- One sheet of the stator core in a small brushless motor; the sheets are bonded into a stack 4.1 mm long.
- Inside: an aluminium tube of 6.36 mm diameter with a flat 2.98 mm from its axis. The stack is bonded on, and must be lined up and clocked by that flat.
- Outside: twelve magnets turn round it, their inner faces at 7.2 mm radius.
- Winding: nine coils of enamelled wire, wound through the slots after the stack has been coated with 0.12 mm of epoxy.
- Speed: up to 54,000 rpm, which reverses the field at 5.4 kHz.
- Four motors a craft and 5,000 craft a year: 20,000 stacks.

At 5.4 kHz eddy losses decide the sheet. They grow with the square of its thickness, so common 0.35 mm steel would lose three times as much as 0.2 mm. I take NO20, and twenty sheets with their bonding varnish make 4.1 mm. A progressive die suits 400,000 sheets a year: pilot, nine slots, then bore and blank.

The outside is 14 mm, which leaves a 0.2 mm air gap. Each of the nine teeth is 1.7 mm wide. The yoke behind them is 0.9 mm, because it carries half a tooth's flux each way. The shoes are 0.7 mm thick and spread the flux to the magnets. The gaps between them are 1.2 mm, so that wire still passes once they are coated.

The bore is 6.4 mm with a flat at 3.0 mm. It slides on with 0.02 mm for the bond, and the flat lines up all the teeth.

The model, in OpenSCAD:

```openscad
// Lamination.

$fn = 96;

tube_d = 6.4;
stator_d = 14;
sheet_t = 0.2;
teeth = 9;
yoke_d = 8.2;
tooth_w = 1.7;
shoe_t = 0.7;
slot_gap = 1.2;
flat_at = 3;

module stator_bore() {
    difference() {
        circle(d = tube_d);
        translate([flat_at, -tube_d / 2]) square([1, tube_d]);
    }
}

// Yoke, teeth and shoes.
module lamination_face() {
    difference() {
        union() {
            difference() {
                circle(d = stator_d);
                circle(r = stator_d / 2 - shoe_t);
                for (i = [0 : teeth - 1])
                    rotate((i + 0.5) * 360 / teeth)
                        translate([stator_d / 2, 0])
                            square([3, slot_gap], center = true);
            }
            for (i = [0 : teeth - 1])
                rotate(i * 360 / teeth)
                    translate([(yoke_d + stator_d - shoe_t) / 4 - 0.1, 0])
                        square([(stator_d - yoke_d - shoe_t) / 2 + 0.2, tooth_w], center = true);
            circle(d = yoke_d);
        }
        stator_bore();
    }
}

linear_extrude(height = sheet_t) lamination_face();
```
